- Holds a spray drone's folded front arm beside the frame during transport.
- Datum: the frame rail's outer face, at mid-height. The rail is flat and 38 mm high, with two M4 nuts 5.5 mm above and below the datum.
- The frame's bottom plate ends flush with the rail; its underside is 21 mm below the datum.
- The arm is a 35 mm tube. At rest its axis is 41 mm out and 46 mm down, and it passes slightly aslant. It swings in from outside, rising about 6° as it nears the hook.
- A C-shaped rubber liner, 4 mm thick and 32 mm in radius, lies on the hook's face and grips the tube. Its centre is 41 mm out and 44 mm down; three M3 screws sit on a 28 mm radius, 75° apart, the middle one toward the rail and 8° above level.
- Load: 25 N at rest, 75 N on rough tracks.
- Mud, rain and pesticide; 1,000 a year.

The tube comes in from outside, so the jaw is a C that opens outward. Its inner radius is 22.5 mm against the tube's 17.5, which leaves the gripping to the rubber and keeps hard edges off the arm. The lower jaw runs out in a straight 30 mm lip that catches the tube from below and leads it in.

The load hangs 41 mm out from the rail, while the two bolts are only 11 mm apart. A heel therefore reaches 9 mm in under the bottom plate. It clears the plate by 0.5 mm, and bears on it if the hook starts to tip.

All this is one flat outline, cut from 8 mm phenolic laminate, which is light and doesn't corrode. The bolts pass edgewise through a 21 mm deep waist. Their 4.5 mm holes leave 1.75 mm of laminate on each side, so they must be drilled in a jig. The liner's three holes are tapped M3 straight into the plate.

The model, in OpenSCAD:

```openscad
// Lower hook. Lies flat: x runs outward from the rail's outer face, y down from its mid-height.

$fn = 180;
eps = 0.01;

FRAME_GAP = 38;
PLATE_T = 2;
SIDE_X = 143;
CLEAR = 4.5;  // M4 clearance hole, ISO 273 medium
HOOK_X = 184;
HOOK_DROP = 46;
HOOK_T = 8;
HOOK_R = 34;
HOOK_SEAT_R = 22.5;
HOOK_WAIST = [21, 20];
HOOK_HEEL = 9;
HOOK_WRAP = 110;
HOOK_TILT = 8;
HOOK_BOLT_Z = 5.5;
LIP_WRAP = 60;  // a lower hook's jaw runs out in a straight lip, which leads the tube in
LIP_L = 30;
LINER_SCREW_R = 28;
LINER_SCREW_STEP = 75;
LINER_OFF = 2;

seat = [HOOK_X - SIDE_X, HOOK_DROP - LINER_OFF];
heel = [-HOOK_HEEL, FRAME_GAP / 2 + PLATE_T + 2];
waist = [HOOK_WAIST[0], HOOK_WAIST[1] / 2];

function polar(r, a) = r * [cos(a), sin(a)];

function arc(r, from, to, n = 85) = [for (i = [0:n]) polar(r, from + (to - from) * i / n)];

// Where the line from a point touches the hook's outer circle.
function tangent(point, hand) =
    let (away = point - seat)
    seat + polar(HOOK_R, atan2(away[1], away[0]) + hand * acos(HOOK_R / norm(away)));

module at_seat() {
    translate(seat) rotate(HOOK_TILT) children();
}

// A C with round tips that opens toward +x.
module jaw() {
    wide = HOOK_R - HOOK_SEAT_R;
    mid = HOOK_R - wide / 2;
    from = 180 - LIP_WRAP;
    to = 180 + HOOK_WRAP;

    polygon(concat(arc(HOOK_R, from, to), arc(HOOK_SEAT_R, to, from)));
    translate(polar(mid, to)) circle(d = wide);
    hull()
        for (l = [0, LIP_L])
            translate(polar(mid, from) + polar(l, from - 90)) circle(d = wide);
}

module profile() {
    difference() {
        polygon([
            [0, -FRAME_GAP / 2],
            [waist[0] / 2, -FRAME_GAP / 2],
            [waist[0], -waist[1]],
            waist,
            tangent(waist, 1),
            seat,
            tangent(heel, -1),
            heel,
            [heel[0], heel[1] - 1.5],
            [0, heel[1] - 1.5]
        ]);
        at_seat() circle(HOOK_SEAT_R);
    }
    at_seat() jaw();
}

difference() {
    linear_extrude(HOOK_T) profile();

    at_seat()
        for (k = [-1:1])
            translate(polar(LINER_SCREW_R, 180 - k * LINER_SCREW_STEP))
                translate([0, 0, -eps])
                    cylinder(r = 1.5, h = HOOK_T + 2 * eps);  // M3

    for (s = [-1, 1])
        translate([0, s * HOOK_BOLT_Z, HOOK_T / 2])
            rotate([0, 90, 0])
                cylinder(d = CLEAR, h = 2 * waist[0] + 2, center = true);
}
```
